When a tracked snow blower turns against a kerb, the skid on the side of its intake is pushed sideways with up to 250 N, and the 2 mm steel side plate behind the skid needs stiffening. Taking the skid's middle as datum, the housing's cross sheet meets the plate 136 mm further back at 62 mm above the ground, and two 10 mm posts stand out of the plate at 75 mm height, one 15 mm ahead and one 150 mm behind. An outer cover leaves 30 mm of depth beside the plate and begins 50 mm above the ground; the space is wet and salty, and 200 pieces are needed a year.

The skid pushes on the free lower part of a thin plate, so the force has to be led back to the cross sheet. If the rib does this alone, it is a cantilever: 250 N × 136 mm = 34 N m.

A 15 × 15 × 1.5 mm square tube, with its corners rounded to 3 mm outside, has a section modulus of about 292 mm³, which gives about 116 MPa, well under the 235 MPa yield of mild steel. It fits the 20 mm between the cover's lower edge and the posts, and takes half of the depth available.

I saw it to 230 mm with square ends, long enough to start 61 mm ahead of the skid's middle and end 33 mm past the cross sheet. There are no holes. Its flat top lies against the undersides of both posts, which sets its height while it is stitch welded to the plate.

The part in build123d (millimetres):

```python
"""Cheek rib. Stitch welded along the side plate, under the outer cover: it leads a kerb's push on the skid back into the cross sheet.

The origin is the middle of the tube's front end, 61 ahead of the skid's middle and 62.5 above the ground; z runs back along the plate.
"""

from build123d import *

PLATE = 2
SKIN = 1.5
CHEEK_RIB = 15
CHEEK_RIB_L = 230


def level(z):
    return Plane.XY.offset(z)


def outline(plane, points):
    """A closed sketch through (u, v) or (u, v, corner radius)."""
    with BuildSketch(plane) as sketch:
        Polygon(*[p[:2] for p in points], align=None)
        for u, v, radius in (p for p in points if len(p) == 3):
            fillet(sketch.vertices().sort_by_distance((u, v, 0))[0], radius)
    return sketch.sketch


def oblong(u0, u1, v0, v1, *radius):
    return [(u0, v0, *radius), (u1, v0, *radius), (u1, v1, *radius), (u0, v1, *radius)]


def pad(plane, points, depth, mode=Mode.ADD):
    extrude(outline(plane, points), amount=depth, dir=plane.z_dir, mode=mode)


def pocket(plane, points, depth):
    pad(plane, points, depth, Mode.SUBTRACT)


def box_tube(plane, w, h, length, wall=PLATE):
    pad(plane, oblong(-w / 2, w / 2, -h / 2, h / 2, 3), length)
    pocket(plane, oblong(wall - w / 2, w / 2 - wall, wall - h / 2, h / 2 - wall, max(3 - wall, 0.3)), length)


with BuildPart() as part:
    box_tube(level(0), CHEEK_RIB, CHEEK_RIB, CHEEK_RIB_L, SKIN)

result = part.part
```
